- The vertical member at the free edge of a cabinet door. It holds the pane, the handle and the parts that close and seal the door. Datums: the door's free edge, front face and mid-height.
- Pane: 3 mm thick, mid-plane 4.5 mm behind the front face. Its rubber U seal is 6 mm wide and 11 mm deep, with its heel 20 mm from the free edge.
- Corner blocks: 20 mm square, 480 mm apart, each with a leg 25 mm long and crush ribs 17.08 mm across. The top and bottom members' pane channels meet this one there.
- Handle: two ends tapped M4, 96 mm apart about mid-height, 10 mm from the free edge. Screw heads are 7 mm across and must not show in front.
- Rear face, 20 mm behind the front: a gasket covers the first 7 mm from the free edge, a magnetic strip the next 12 mm.
- Pull: 25 N at the handle.
- No air may leak through. 3,000 a year.

The rear face sets the width: gasket and magnetic strip take 7 + 12 = 19 mm, so a 20 mm square tube carries both. Its channel for the pane, 6 mm wide and 10 mm deep, runs along the whole length, which makes this an extrusion. Aluminium 6063-T6 extrudes well with even 1.5 mm walls, and the 17 mm bore grips the corners' ribs. That only centres the legs: adhesive sealant between the ribs holds them, and the same sealant shuts the tube's ends and the mitres against air.

The handle screws sit inside the tube. Each passes a 4.5 mm hole in the front wall, and its head enters through a 7.5 mm hole opposite. Gasket and strip later cover those rear holes, and thread sealant shuts the front ones.

The holes are also the weakest place. Half the pull acts 192 mm from the tube's end: 12.5 N x 192 mm = 2,400 N·mm, or only about 5 MPa there.

The tube ends are sawn square to meet the corners, and the lips are mitred to meet those of the top and bottom members.

The part in build123d (millimetres):

```python
"""Handle stile, drawn lying along x, which points up on the door; y runs inward from the free edge, and z back from the front face."""

from functools import cache
from build123d import *

HEIGHT = 520
TUBE, LIP, EDGE_R = 20, 10, 0.5
WALL, CHANNEL = 1.5, 6
BORE = TUBE - 2 * WALL
SPAN_Z = HEIGHT - 2 * TUBE
HANDLE_PITCH = 96
CLEARANCE_4 = 4.5
ACCESS = 7.5
HANDLE_HOLES = [((s * HANDLE_PITCH / 2, TUBE / 2, z), (0, 0, way), d)
                for s in (-1, 1) for z, way, d in ((0, 1, CLEARANCE_4), (TUBE, -1, ACCESS))]


@cache
def profile_section(channels):
    """The outer edge is the origin; the first channel opens along u, the second along v."""
    with BuildSketch() as section:
        Rectangle(TUBE, TUBE, align=Align.MIN)
        with Locations((TUBE, 0), (TUBE, WALL + CHANNEL)):
            Rectangle(LIP, WALL, align=Align.MIN)
        if channels == 2:
            with Locations((0, TUBE), (WALL + CHANNEL, TUBE)):
                Rectangle(WALL, LIP, align=Align.MIN)
        with Locations((WALL, WALL)):
            Rectangle(BORE, BORE, align=Align.MIN, mode=Mode.SUBTRACT)
        fillet(section.vertices(), EDGE_R)
    return section.sketch


length = SPAN_Z
channels = 1
holes = HANDLE_HOLES

with BuildPart() as member:
    with BuildSketch(Plane.YZ):
        add(profile_section(channels))
    extrude(amount=length / 2, both=True)
    for plane in (Plane.XY, Plane.XZ)[:channels]:
        with BuildSketch(plane):
            Polygon((length / 2, TUBE), (length / 2, TUBE + LIP), (length / 2 - LIP, TUBE + LIP), align=None)
            mirror(about=Plane.YZ)
        extrude(amount=TUBE, both=True, mode=Mode.SUBTRACT)
    for mouth, way, d, *sink in holes:
        with Locations(Plane(mouth, z_dir=-Vector(way))):
            if sink:
                CounterSinkHole(d / 2, sink[0] / 2, WALL, counter_sink_angle=90)
            else:
                Hole(d / 2, WALL)

result = member.part
```
